A test rover's arm stands on a 10 mm platform, over an opening through which a hand reaches the plugs in the arm's base from below. This part shuts that opening against fine, abrasive dust, and comes off for service. Taking the opening's centre as datum, the opening is a round-ended slot, 90 along x and 82 along y, with M4 threads in the platform's underside at (±39, ±31). A round flange, 66 across, hangs from the same underside at (20, -76) and stays in place when the part is removed. It carries nothing but its own weight and the jolts of driving. Two are needed a year.

The part only has to cover, seal and stay put, so a flat 2 mm sheet of aluminium 5052, cut by laser, is stiff enough. Laid on bare, it doesn't keep out fine dust: neither face is perfectly flat, and the finest grains pass the gaps between the screws. A thin bead of silicone must go all round the lap at each fitting; it is cut and peeled off for service.

- **Outline:** the slot's own shape, grown by 4 mm all round to 98 × 90, so it laps the platform everywhere.
- **Corners:** the threads lie outside that shape. A rounded rectangle, 91 × 75, carries the sheet out to them and leaves 4.25 mm round each 4.5 hole.
- **Flange:** its edge would overlap the lid's. A bite of 33.5 radius clears it by 0.5, and still leaves about 3 mm of lap on the opening.

Four short M4 screws from below hold it, and the flange needn't be touched.

The model, in build123d:

```python
"""Hand hole lid. It shuts the arm's base from below, against dust."""

from collections import namedtuple
from build123d import *

Thread = namedtuple("Thread", "pitch clear key cap button flats nut locked")
METRIC = {
    3: Thread(0.5, 3.4, 2.5, 5.5, 5.7, 5.5, 2.4, 4),
    4: Thread(0.7, 4.5, 3, 7, 7.6, 7, 3.2, 5),
    5: Thread(0.8, 5.5, 4, 8.5, 9.5, 8, 4.7, 6.2),
    6: Thread(1, 6.6, 5, 10, 10.5, 10, 5.2, 8),
}
SHEET = 2
NODE = 6.5
DIFF_X = -140
DIFF_FLANGE = 66
ARM_AT = (-160, 74, 370)
HAND_AT, HAND_HOLE, HAND_LID_RIM, HAND_LID_SCREWS = (ARM_AT[0], ARM_AT[1] + 2), (90, 82), 4, (39, 31)  # in the platform: it passes a hand and the first joint's cap


class Holes(BasePartObject):
    """A pattern of (diameter, depth, points)."""

    def __init__(self, pattern):
        holes = [Solid.make_cylinder(d / 2, depth, Plane((x, y, -depth))) for d, depth, points in pattern for x, y in points]
        super().__init__(Part(holes), mode=Mode.SUBTRACT)


def plate(outline, thickness, holes):
    """A flat piece: its outline, and holes as (diameter, points)."""
    with BuildPart() as flat:
        extrude(outline, thickness)
        with Locations((0, 0, thickness)):
            Holes([(d, thickness, points) for d, points in holes])
    return flat.part


HAND_LID_HOLES = [(i * HAND_LID_SCREWS[0], k * HAND_LID_SCREWS[1]) for i in (-1, 1) for k in (-1, 1)]

with BuildSketch() as outline:
    SlotOverall(*(size + 2 * HAND_LID_RIM for size in HAND_HOLE))
    RectangleRounded(*(2 * (at + NODE) for at in HAND_LID_SCREWS), NODE)
    with Locations((DIFF_X - HAND_AT[0], -HAND_AT[1])):
        Circle(DIFF_FLANGE / 2 + 0.5, mode=Mode.SUBTRACT)

result = plate(outline.sketch, SHEET, [(METRIC[4].clear, HAND_LID_HOLES)])
```
